The chassis of a glass lifter shifts 50 mm to either side on two parallel bars that join its front wheel carriers; 240 bars a year. From the bar's middle, each carrier plate's inner face is at 255 mm. The plates are 25 mm thick, with 40 mm bores, and an M16 screw with a 10 mm thick washer clamps each one endways. Two plain bushes of 50 mm bore, 40 mm long, run on the bar with their middles 170 mm each side when centred. Wipers for a 50 mm shaft guard them against wet grit. Wheel loads bend the bar with up to 2.2 kN m at the bushes and 1.3 kN m at the plates.

Bushes and wipers need a hard, smooth, rust-resistant surface, so the bar is hardened shaft steel, turned at its ends, ground and chromed. The running length is 49.95 mm in diameter and 510 mm long, which gives 0.05 mm of play in the bushes. Bending there is 2.2 kN m on 12,200 mm³, or 180 MPa.

Each end steps down to 39.95 mm, and the shoulder locates the plate. The stress at the step, where the tapped hole still reaches, is 1.3 kN m on 6,100 mm³, or 213 MPa, below the roughly 370 MPa yield of the soft core. The spigot is 24 mm long in a 25 mm plate, so the washer clamps the plate and not the bar's end. M16 threads 33 mm deep take the screws.

The model, in build123d:

```python
"""Slide bar."""

import math
from build123d import *

PITCH = {3: 0.5, 4: 0.7, 6: 1, 8: 1.25, 10: 1.5, 12: 1.75, 16: 2, 20: 2.5, 24: 3}
PLAY = 0.05  # running fits; it comes off the shaft
LEAD = 1  # lead-in chamfer
MAIN_PIN = 50
AXLE_PLATE_Y = 255
AXLE_PLATE_T = 25
BAR_END = 40
BAR_TAP = 33


def outline(points):
    with BuildSketch() as sketch:
        Polygon(*[p[:2] for p in points], align=None)
        for x, y, *radius in points:
            if radius:
                fillet(sketch.vertices().sort_by_distance((x, y, 0))[0], radius[0])
    return sketch.sketch


def stepped(steps, way):
    """One side of a turned section from steps (diameter, from, to), its free corners chamfered. way is 1 outside, -1 in a bore."""
    points = []
    for k, (d, start, end) in enumerate(steps):
        before, after = (steps[j][0] if 0 <= j < len(steps) else None for j in (k - 1, k + 1))
        for z, inward, other in ((start, 1, before), (end, -1, after)):
            free = other is None or way > 0 and d - other > 2 * LEAD
            corner = [(d / 2 - way * LEAD, z), (d / 2, z + inward * LEAD)] if free else [(d / 2, z)]
            points += corner[::inward]
    return points


def section(outside, bore=None):
    """The half section of a turned piece, to revolve about z."""
    inner = stepped(bore, -1) if bore else [(0, outside[0][1]), (0, outside[-1][2])]
    return Plane.XZ * outline(stepped(outside, 1) + inner[::-1])


def tapped(d, depth):
    """The half section of a blind tapped hole that goes down from z = 0, with its countersink and the drill's point."""
    core, floor = (d - PITCH[d]) / 2, depth + 3 * PITCH[d]
    return Plane.XZ * outline([(0, 0), (d / 2 + 0.5, 0), (d / 2, -0.5), (d / 2, -depth), (core, -depth), (core, -floor), (0, -floor - core * math.tan(math.radians(20)))])


end = AXLE_PLATE_Y + AXLE_PLATE_T - 1
with BuildPart() as bar:
    revolve(section([(BAR_END - PLAY, -end, -AXLE_PLATE_Y), (MAIN_PIN - PLAY, -AXLE_PLATE_Y, AXLE_PLATE_Y), (BAR_END - PLAY, AXLE_PLATE_Y, end)]), Axis.Z)
    for turn in (0, 180):
        revolve(Rot(turn, 0, 0) * Pos(0, 0, end) * tapped(16, BAR_TAP), Axis.Z, mode=Mode.SUBTRACT)

result = bar.part
```
